In a robot joint, this part holds the fixed ring of a strain wave gear and the outer ring of the output bearing on one axis, and passes up to 430 N m to the housing. Taking the housing's ledge as datum, the housing has a 147 mm bore outside it and a 124 mm bore inside it, with twelve M5 threads and a 3 mm dowel on a 135.3 mm circle; the bearing, 120 mm across with eight M5 screws on 105 mm, ends 2.5 mm outside the ledge, and the gear ring, 110 × 14 mm with sixteen M5 screws on 100 mm, starts 22 mm inside it. The gear's cup turns within, 80.8 mm across, the motor's carrier starts 29.6 mm inside the ledge and must squeeze a 1.5 mm O-ring to 1.2 mm round the gear ring, and 1,500 are needed a year.

Bearing and gear must share an axis, so one turned ring of 6061-T6 carries both seats. A flange 146.9 mm across and 8 mm thick centres it in the housing and sits on the ledge. The 123 mm body passes the inner bore with 0.5 mm all round.

The bearing pocket is 5.5 mm deep and the gear pocket 6.4 mm. The gear pocket's rim stops 1.2 mm short of the motor's carrier, and that gap is the O-ring's groove. The 86 mm bore clears the cup by 2.6 mm.

Between the pockets stands a 24.5 mm web. The gear screws' heads sink 6.5 mm into it, below the bearing, and eight blind M5 threads between them hold the bearing. At 430 N m each of the twelve flange screws must hold 430 / (12 × 0.0677) = 530 N by friction, which needs 3.5 kN of clamping at a friction of 0.15.

The model, in CadQuery:

```python
"""Large gear carrier. z runs along the joint's axis into the housing, whose ledge lies at z = -66."""

import math
import cadquery as cq

end = -89
mouth_r, ledge, ledge_r = 73.5, -66, 62  # inside of the housing
dowel = 3
seal_w, lead = 4, 1  # output
roller_r, roller_w, roller_pitch_r, roller_holes, roller_outer_r, roller_sink = 60, 15, 42.5, 8, 52.5, 5.4
gear_r, gear_w, gear_holes, gear_holes_r, gear_cup = 55, 14, 16, 50, 24
m, carrier_screws, roller_screw = 5, 12, 20  # thread and screw lengths
carrier_t, body_r, gear_sink = 8, 61.5, 6.5
FIT = 0.01
SLIDE = 0.045
SQUEEZED = 1.2
PITCH = 0.8
CLEAR = 5.5
SINK = 9.5
POINT = math.tan(math.radians(20))  # cone of a 140 degree drill

# the stack from the output to the board: each station is the lower face of its part
disc_top = end + seal_w + 0.5
roller_at = disc_top + lead
cup_at = roller_at + roller_w + 0.5
spline_at = cup_at + gear_cup
carrier_screws_r = (ledge_r + mouth_r) / 2 - 0.1

front, seat, top = ledge - carrier_t, roller_at + roller_w, spline_at + (gear_w - SQUEEZED) / 2
bore_r, seat_r, rim_r, spline_r = roller_pitch_r + 0.5, roller_r + FIT, mouth_r - SLIDE, gear_r + FIT

carrier = (
    cq.Workplane("XZ")
    .polyline([
        (bore_r, seat),
        (seat_r, seat),
        (seat_r, front + 0.5), (seat_r + 0.5, front),
        (rim_r - 0.3, front), (rim_r, front + 0.3),
        (rim_r, ledge - 0.5), (rim_r - 0.5, ledge),
        (body_r, ledge),
        (body_r, top - 0.3), (body_r - 0.3, top),
        (spline_r + 0.3, top), (spline_r, top - 0.3),
        (spline_r, spline_at),
        (bore_r, spline_at),
    ])
    .close()
    .revolve(360, (0, 0, 0), (0, 1, 0))
)

front_face = cq.Workplane(cq.Plane((0, 0, front), (1, 0, 0), (0, 0, -1)))
seat_face = cq.Workplane(cq.Plane((0, 0, seat), (1, 0, 0), (0, 0, -1)))

# cartridge screws
carrier = (
    carrier.copyWorkplane(front_face)
    .polarArray(carrier_screws_r, 180 / carrier_screws, 360, carrier_screws)
    .hole(CLEAR)
)

# cartridge dowel
carrier = carrier.copyWorkplane(front_face).pushPoints([(-carrier_screws_r, 0)]).hole(dowel + 2 * FIT)

# gear screws
carrier = (
    carrier.copyWorkplane(seat_face)
    .polarArray(gear_holes_r, 180 / gear_holes, 360, gear_holes)
    .cboreHole(CLEAR, SINK, gear_sink)
)

# bearing threads
depth = roller_screw - roller_w + roller_sink + 2 * PITCH
drilled = depth + 3 * PITCH
core_r = (m - PITCH) / 2
thread = (
    cq.Workplane("XZ")
    .polyline([
        (0, -drilled - core_r * POINT),
        (core_r, -drilled),
        (core_r, -depth),
        (m / 2, -depth),
        (m / 2, 0.3),
        (0, 0.3),
    ])
    .close()
    .revolve(360, (0, 0, 0), (0, 1, 0))
)
threads = (
    seat_face.polarArray(roller_outer_r, 0, 360, roller_holes)
    .eachpoint(lambda loc: thread.val().moved(loc), True)
)

result = carrier.cut(threads)
```
